The foot of a six-axis arm on a field robot needs a plate to carry its first joint, whose axis is the datum, with x toward a connector box that begins at x = 172 mm. The plate stands 18 mm above a stand that spans y = ±75 and begins at x = −73, and four M8 bolts come up through 18 mm aluminium spacers at x = −40 and 62, y = ±47; on top it takes a 92 mm bearing housing with eight M4 threads, the first 22.5° from x, on an 83.5 mm circle, through which a 54 mm spindle flange turns, a motor mount at x = 128 with four M4 screws 32 x 53 apart, and a cable clamp's M4 screw at (90, −49). The motor's 28 mm pinion goes down through the plate to a belt beneath and slides 4 mm either way; the arm tilts the plate with 35 N m, and five are made a year.

One flat plate can hold housing and motor at a true centre distance, so I mill it from 6061 on both sides. It is 12 mm thick, which gives the M8 bolts 12 mm of thread. The tilt of 35 N m, across bolts 94 mm apart, pulls each of two with only about 190 N; with the arm turned over a corner, one bolt takes about 250 N.

A recess 92 mm across and 3 mm deep centres the bearing housing and leaves a 9 mm floor. The housing's screws come from below with sunk heads, so nothing hangs into the belt's space. A 60 mm opening clears the spindle flange by 3 mm all round. The 40 mm opening lets the pinion pass with its motor and leaves 6 mm each way, more than the belt's adjustment needs.

The outline follows the load: a nose of 72 mm radius round the joint, narrowing to 114 mm under the motor and 104 mm at the tail's end.

The model, in OpenSCAD:

```openscad
// Base plate.

$fn = 192;
eps = 0.01;

M4_CLEAR = 4.5;
M4_SUNK_HEAD = 8.96;
LEAD_IN = 0.5;  // chamfer on seats, spigots and shaft ends
PILOT_H = 3;  // depth of a locating recess

XL_PITCH = 5.08;
NOSE_R = 72;
TAIL_X = 172;
TAIL_W = 104;
BASE_TRAY_H = 18;
BASE_TOP = 30;
BASE_CLIP = [90, -49];
BASE_CLIP_SCREW_D = 4;
BASE_SCREW_D = 8;
BASE_SCREWS = [for (x = [-40, 62], j = [-1, 1]) [x, j * 47]];
J1_HOUSING_D = 92;
J1_FLANGE_D = 54;
J1_TEETH = [60, 15, 90];  // wheel, pinion, belt
J1_MOTOR_X = belt_centres(XL_PITCH, J1_TEETH[0], J1_TEETH[1], J1_TEETH[2]);
MOUNT_SLOTS = 53;
MOUNT_SCREW_PITCH = 32;
J1_MOUNT_SCREW_D = 4;
J1_MOUNT_SCREWS = corners(MOUNT_SCREW_PITCH, MOUNT_SLOTS, J1_MOTOR_X);
J1_HOUSING_SCREWS = ring(83.5, 8, 22.5);

function ring(d, count, start = 45) =
    [for (k = [0 : count - 1]) let (a = start + 360 * k / count) d / 2 * [cos(a), sin(a)]];

function corners(dx, dy, x = 0, y = 0) =
    [for (i = [-1, 1], j = [-1, 1]) [x + i * dx / 2, y + j * dy / 2]];

// Length of a band taut round two wheels, c apart.
function band_length(r1, r2, c) =
    2 * sqrt(pow(c, 2) - pow(r1 - r2, 2))
    + PI * (r1 + r2)
    + 2 * (r1 - r2) * asin((r1 - r2) / c) * PI / 180;

// Where the band has the given length, by bisection.
function solve(r1, r2, length, low, high, steps = 50) =
    let (mid = (low + high) / 2)
    steps == 0 ? low
    : band_length(r1, r2, mid) < length ? solve(r1, r2, length, mid, high, steps - 1)
    : solve(r1, r2, length, low, mid, steps - 1);

// Distance between two pulleys for a belt of so many teeth.
function belt_centres(pitch, first, second, teeth) =
    let (r1 = first * pitch / (2 * PI), r2 = second * pitch / (2 * PI))
    solve(r1, r2, teeth * pitch, r1 + r2, 500);

// Round holes in the outline.
module holes(points, d) {
    for (p = points)
        translate(p) circle(d = d);
}

module base_outline() {
    corner = 4;
    hull() {
        circle(r = NOSE_R);
        for (j = [-1, 1])
            translate([TAIL_X - corner, j * (TAIL_W / 2 - corner)]) circle(r = corner);
    }
}

// A bore for a bearing, spigot or shaft, down from z = 0, with its lead-in.
module seat(d, depth) {
    translate([0, 0, -depth])
        cylinder(d = d, h = depth + eps);
    translate([0, 0, -LEAD_IN])
        cylinder(r1 = d / 2, r2 = d / 2 + LEAD_IN + eps, h = LEAD_IN + eps);
}

// A countersunk clearance hole, up from the flat top of the head at z = 0.
module sunk_clearance(d, over, grip) {
    sink = (over - d) / 2;
    translate([0, 0, -eps]) {
        cylinder(d = d, h = grip + 0.5 + eps);
        cylinder(r1 = over / 2 + eps, r2 = d / 2, h = sink + eps);
    }
}

difference() {
    translate([0, 0, BASE_TRAY_H])
        linear_extrude(height = BASE_TOP - BASE_TRAY_H)
            difference() {
                base_outline();
                holes([[0, 0]], J1_FLANGE_D + 6);
                holes([[J1_MOTOR_X, 0]], 40);
                holes(BASE_SCREWS, BASE_SCREW_D);
                holes(J1_MOUNT_SCREWS, J1_MOUNT_SCREW_D);
                holes([BASE_CLIP], BASE_CLIP_SCREW_D);
            }
    translate([0, 0, BASE_TOP])
        seat(J1_HOUSING_D, PILOT_H);
    for (p = J1_HOUSING_SCREWS)
        translate([p[0], p[1], BASE_TRAY_H])
            sunk_clearance(M4_CLEAR, M4_SUNK_HEAD, BASE_TOP - PILOT_H - BASE_TRAY_H);
}
```
